The column of a large gear hobbing machine travels along a bed and guides the tool slide. Datum: the bed's way plane, under the middle of the column's front; x forward, z up.

- Bed: two flat ways, y 460 to 800 each side, with lips 80 thick to hold it down by. Liners 3, one side gib 20.
- Chip gutters start at y 895.
- Feed nut's bracket: 400 wide, under the base at x -1,320 to -1,200.
- Slide: 760 high, its guided edges 1,170 across, with a gib 20 at +y, x -150 to -50, held by bolted front strips. Travel 1,400, lower edge from z 570. A shelf 120 high at its foot reaches back to x -410 and meets buffers 30 high at both ends.
- Lifting screw at x -280, its end bracket's wall 160 behind; cylinders at y ±300.
- Drive cap on top, z 2,985.
- Also carried: lubrication pump and cable riser on the +y flank, the slide's scale on the end bracket's wall, way wipers at the base's ends, oilers on the base.
- 15 t moving; 20 kN cutting force up to z 2,370.
- Lifted by crane. Six a year.

Stiffness and lasting straightness decide here, and six a year don't pay for a wooden pattern. I cast it in GJL-300 round a foam pattern, mill it on the portal and scrape the ways.

The base is 1,650 long: 147 kN / (2 x 1.65 x 0.34 m²) = 0.13 MPa on the bed's ways. Its skirts reach down beside the lips, so that plates can be bolted under them. At 880 half width they clear the gutters by 15.

The tower is a box 1,360 wide and 1,430 deep, with 40 mm walls and 30 mm ribs about 530 apart. Each cell opens to the back and the ribs are pierced, so the sand comes out.

A recess 840 wide lies between the slide's ways. It takes the screw and both cylinders, so they pull between the guides and not outside them. Ledges in it carry the buffers. A 110 hole through both flanks takes a lifting bar.

The model, in CadQuery:

```python
"""Column."""

import cadquery as cq


def row(first, last, count):
    return [first + (last - first) * k / (count - 1) for k in range(count)]


def both(half):
    return (-half, half)


def middle(span):
    return (span[0] + span[1]) / 2


def extent(span):
    return span[1] - span[0]


SIDES = (-1, 1)
PITCH = {4: 0.7, 5: 0.8, 6: 1, 8: 1.25, 10: 1.5, 12: 1.75, 16: 2, 20: 2.5, 24: 3, 30: 3.5}
CLEAR = {4: 4.5, 5: 5.5, 6: 6.6, 8: 9, 10: 11, 12: 13.5, 16: 17.5, 20: 22, 24: 26, 30: 33}  # ISO 273
CAP_HEAD = {4: (7, 3), 5: (8.5, 4), 6: (10, 5), 8: (13, 6), 10: (16, 8), 12: (18, 10), 16: (24, 14), 20: (30, 17), 24: (36, 19), 30: (45, 22)}  # ISO 4762: head, key
PIPE = {"G1/8": (9.73, 0.907), "G1/4": (13.16, 1.337), "G1/2": (20.96, 1.814), "G1": (33.25, 2.309), "7/8-14": (22.225, 1.814)}  # ISO 228 and 11926: diameter, pitch
SHEET_3 = 3.04
SCREW_AXES = {"x": (80, 2250), "z": (80, 2500), "y": (50, 700)}  # diameter, length between the shoulders
FEED_WALL = 60
SCREW_HEIGHT = 160
SCALE_HIGH = 62
SCALE_DEEP = 37
SCALE_ENDS = 121
SCALE_READS = {"x": 2040, "z": 1440}
LUBE_TANK_H = 160
WIPER_T = 4.5
WIPER_HOLE_Z = 22
BUFFER_H = 30
BUFFER_STUD = 22
PORT_DEEP = {"G1/8": 12, "G1/2": 18, "G1": 24, "7/8-14": 20}
WAY_Z = 950
CAST_WALL = 40
CAST_RIB = 30
BED_Y = 740
BED_WAY = (460, 800)
WAY_LIP = 80
LINER_T = 3
COLUMN_H, COLUMN_Y, COLUMN_DEEP = 2985, 680, 1480
BASE_L, BASE_Y, BASE_H = 1650, 880, 285
RECESS_Y, Z_SCREW_X = 420, -280
RECESS_X = Z_SCREW_X - SCREW_HEIGHT
PLAY, GIB_T = 0.05, 20  # running clearance of the ways
TONGUE_X = (-150, -50)
TONGUE_Y = 585
STRIP_BOLT_Y = 642
STRIP_Z = (BASE_H + 15, COLUMN_H - 5)
KEEP_T = 38.1
KEEP_BOLT_Y = 850
NUT_BRACKET_X = -1320
X_CHAIN = (56, 200, 84, 234, 200, 91)
RISER_X = -450
RISER_TOP = 1950
RISER_FLANGE = 100
SWIVEL_Z = 2570
Z_TRAVEL = (-650, 750)
SLIDE_Z = (-400, 360)
SHELF = 120
Z_LEDGE, HIGH_LEDGE_Y, Z_BUFFER_X = ((RECESS_X, -335), (150, 230), 80), (320, RECESS_Y), -372  # in the column, for the buffers that the shelf meets
DECK_Z = 1030


def grid(us, vs):
    return [(u, v) for u in us for v in vs]


def block(xs, ys, zs, along="Z", radius=0):
    """A box over the spans, with its edges along an axis rounded."""
    body = cq.Workplane(origin=(middle(xs), middle(ys), middle(zs))).box(abs(extent(xs)), abs(extent(ys)), abs(extent(zs)))
    return body.edges("|" + along).fillet(radius) if radius else body


def tapped_holes(face, screws, d, length):
    """Threads for screws of that length, cut two pitches past their tips."""
    return face.pushPoints(screws).circle(d / 2).extrude(-length - 2 * PITCH[d])


Z_FLOOR, Z_ROOF = (SWIVEL_Z + SLIDE_Z[0] - WAY_Z + end for end in (Z_TRAVEL[0] - BUFFER_H, Z_TRAVEL[1] + SHELF + BUFFER_H))  # the ledges' faces
Z_READER_UP = 70  # the scale's head, over the shelf
Z_SCALE_Z = SWIVEL_Z - WAY_Z + SLIDE_Z[0] + SHELF + Z_READER_UP + middle(Z_TRAVEL)
CHAIN_ARM_Z = DECK_Z - WAY_Z + 2 * X_CHAIN[4]

inner, back, bays = COLUMN_Y - CAST_WALL, CAST_WALL - COLUMN_DEEP, row(BASE_H, COLUMN_H - 40, 6)
side = [(back, inner), (TONGUE_X[0] - 50, inner), (TONGUE_X[0] - 50, RECESS_Y + CAST_WALL), (RECESS_X - CAST_WALL, RECESS_Y + CAST_WALL)]

column = block((-BASE_L, 0), both(BASE_Y), (-WAY_LIP - PLAY, BASE_H), "Z", 15)
column = column.cut(block((-BASE_L, 0), (-BED_WAY[1] - PLAY, BED_WAY[1] + GIB_T), (-2 * WAY_LIP, LINER_T)))
column = column.union(block((-COLUMN_DEEP, TONGUE_X[1]), both(COLUMN_Y), (BASE_H, COLUMN_H)).edges("|Z and <X").fillet(60))
column = column.cut(block((TONGUE_X[0], 0), (-TONGUE_Y - PLAY, TONGUE_Y + GIB_T), (BASE_H, COLUMN_H)))  # the slide's ways
column = column.cut(block((RECESS_X, 100), both(RECESS_Y), (BASE_H, COLUMN_H), "Z", 20))
column = column.cut(block((RECESS_X, -100), both(RECESS_Y), (0, BASE_H), "Z", 20))

# cells between the ribs, each with a core hole in the back
cell = (
    cq.Workplane("XY")
    .polyline(side + [(x, -y) for x, y in side[::-1]])
    .close()
    .extrude(bays[1] - bays[0] - CAST_RIB)
    .edges("|Z")
    .filter(lambda e: abs(e.Center().x - (RECESS_X - CAST_WALL)) < 1)
    .fillet(50)
    .edges("|Z and (<X or >X)")
    .fillet(20)
)
core_hole = block((-COLUMN_DEEP, back), both(260), (110, 390), "X", 100)
for z in bays[:-1]:
    column = column.cut(cell.translate((0, 0, z))).cut(core_hole.translate((0, 0, z)))
column = column.cut(block((-1130, -640), both(380), (0, COLUMN_H), "Z", 120))

for span in ((-1585, -1255), (-1215, -870), (-830, RECESS_X - CAST_WALL)):
    column = column.cut(block(span, both(BASE_Y - CAST_WALL), (60, BASE_H - CAST_WALL), "Y", 30))
column = column.cut(block((-BASE_L, -1100), both(260), (80, 220), "X", 50))
for s in SIDES:  # the base's horns are cored from the lowest cell
    for span in ((-830, RECESS_X), (-385, -CAST_WALL)):
        column = column.cut(block(span, (s * (RECESS_Y + CAST_WALL), s * (BASE_Y - CAST_WALL)), (60, BASE_H - CAST_WALL), "Y", 30))
    column = column.cut(block((-350, -215), (s * 480, s * 620), (BASE_H - 2 * CAST_WALL, BASE_H), "Z", 30))

# for the lifting bar
column = column.cut(cq.Workplane("XZ", origin=(-800, 0, COLUMN_H - 330)).circle(110 / 2).extrude(COLUMN_Y, both=True))

for s in SIDES:
    column = column.union(block(Z_LEDGE[0], [s * y for y in Z_LEDGE[1]], (Z_FLOOR - Z_LEDGE[2], Z_FLOOR)))
    column = column.union(block(Z_LEDGE[0], [s * y for y in HIGH_LEDGE_Y], (Z_ROOF, Z_ROOF + Z_LEDGE[2])))

# buffers
low_face = cq.Workplane("XY", origin=(Z_BUFFER_X, 0, Z_FLOOR))
high_face = cq.Workplane("YX", origin=(Z_BUFFER_X, 0, Z_ROOF))
column = column.cut(tapped_holes(low_face, grid([0], both(middle(Z_LEDGE[1]))), 10, BUFFER_STUD))
column = column.cut(tapped_holes(high_face, grid(both(HIGH_LEDGE_Y[0] + 40), [0]), 10, BUFFER_STUD))

# oilers: pipe threads, each with a drilled passage under it
oilers = cq.Workplane("XY", origin=(0, 0, BASE_H)).pushPoints(grid((-BASE_L / 4, -3 * BASE_L / 4), both(BED_Y)))
column = column.cut(oilers.circle(PIPE["G1/8"][0] / 2).extrude(-PORT_DEEP["G1/8"]))
column = column.cut(oilers.circle(8.5 / 2).extrude(-BASE_H))

# wipers
wiper_ys = [y + dy for y in both(middle(BED_WAY)) for dy in both(0.3 * extent(BED_WAY))]
front_face = cq.Workplane("YZ", origin=(WIPER_T, 0, WIPER_HOLE_Z))
back_face = cq.Workplane("ZY", origin=(-BASE_L - WIPER_T, 0, WIPER_HOLE_Z))
column = column.cut(tapped_holes(front_face, grid(wiper_ys, [0]), 6, 16))
column = column.cut(tapped_holes(back_face, grid([0], wiper_ys), 6, 16))

# lubrication pump
pump_face = cq.Workplane("ZX", origin=(-BASE_L / 2, COLUMN_Y + 6, 620 + LUBE_TANK_H + 12))
column = column.cut(tapped_holes(pump_face, grid([0], both(131)), 6, 16))

# scale
scale_face = cq.Workplane("YZ", origin=(RECESS_X + SCALE_DEEP, -190 + SCALE_HIGH / 2, Z_SCALE_Z))
column = column.cut(tapped_holes(scale_face, grid([0], both((SCALE_READS["z"] + SCALE_ENDS - 45) / 2)), 6, 50))

# riser
riser_face = cq.Workplane("ZX", origin=(RISER_X - RISER_FLANGE + 18, COLUMN_Y + SHEET_3, 0))
column = column.cut(tapped_holes(riser_face, grid(row(CHAIN_ARM_Z + 60, RISER_TOP - 160, 3), [0]), 10, 35))

# keeps
keep_face = cq.Workplane("YX", origin=(-BASE_L / 2, 0, -WAY_LIP - PLAY - KEEP_T))
column = column.cut(tapped_holes(keep_face, grid(both(KEEP_BOLT_Y), row(-750, 750, 6)), 20, 70))

# gib: clearance holes with counterbores
gib_screws = cq.Workplane("ZX", origin=(-BASE_L / 2, BASE_Y - 12, -WAY_LIP / 2)).pushPoints(grid([0], row(-600, 600, 3)))
column = column.cut(gib_screws.circle(CLEAR[10] / 2).extrude(-48))
column = column.cut(gib_screws.circle((CAP_HEAD[10][0] + 2) / 2).extrude(12))

# strips
strip_face = cq.Workplane("YZ", origin=(TONGUE_X[1] + 25, 0, middle(STRIP_Z)))
column = column.cut(tapped_holes(strip_face, grid(both(STRIP_BOLT_Y), row(-1250, 1250, 9)), 24, 65))

# cap
cap_face = cq.Workplane("XY", origin=(0, 0, COLUMN_H + FEED_WALL))
column = column.cut(tapped_holes(cap_face, grid(row(-1380, -330, 4), both(590)), 24, 100))

# nut bracket
nut_face = cq.Workplane("YX", origin=(NUT_BRACKET_X, 0, LINER_T - 90))
column = column.cut(tapped_holes(nut_face, grid(both(160), (30, 90)), 20, 120))

# end bracket of the z screw
end_face = cq.Workplane("YZ", origin=(Z_SCREW_X + 40 - SCREW_HEIGHT, 0, COLUMN_H - SCREW_AXES["z"][1] - 30))
column = column.cut(tapped_holes(end_face, grid(both(110), [0]), 16, 65))

result = column
```
